Background: a humidifier's control board lies flat behind the front panel, and a fault must show as a red light on that panel.

Measured from the board's front edge and top face:

- The panel's outer face is 2.3 mm ahead of the edge and carries a 0.25 mm label. The panel hole is 4.4 mm and the label hole 3.4 mm, both centred 3 mm above the board.
- The cabinet's outer face is 4 mm ahead of the edge. The lamp mustn't stand beyond it.
- The next lamp is 6.4 mm to the side, centre to centre.
- The lamp belongs on the board and carries no load. Keys beside it are pressed by hand.
- Warm room air. 1,500 a year, one for each unit.

This is a catalogue part: a right-angle indicator with a 3 mm red LED in a polycarbonate body. An upright LED would shine at the ceiling of the enclosure, and one with hand-bent legs would need aligning with its hole each time.

The body stands on the board, 4.6 mm wide and 5.5 mm high, starting 1 mm behind the edge. Beside its neighbour that leaves 1.8 mm. It holds the lens axis 3 mm above the board, in line with the holes.

The domed lens reaches 3.3 mm ahead of the edge. It therefore stands about 0.75 mm proud of the label, where it can be seen from the side, and stays 0.7 mm behind the cabinet's face. In the label's hole, where the dome has already narrowed to 2.83 mm, it has 0.29 mm all round at the tightest.

CAD program (CadQuery, mm):

```python
"""Red lamp."""

import cadquery as cq

LAMP_Z = 3
LAMP_D = 3

lamp = (
    cq.Workplane("XY", origin=(0, 1, 0))
    .box(4.6, 6.4, LAMP_Z + 2.5, centered=(True, False, False))
)
rod = (
    cq.Workplane("XZ", origin=(0, 2, LAMP_Z))
    .circle(LAMP_D / 2)
    .extrude(2 + 1.8)
)
tip = cq.Workplane("XY", origin=(0, -1.8, LAMP_Z)).sphere(LAMP_D / 2)

result = lamp.union(rod).union(tip)
```
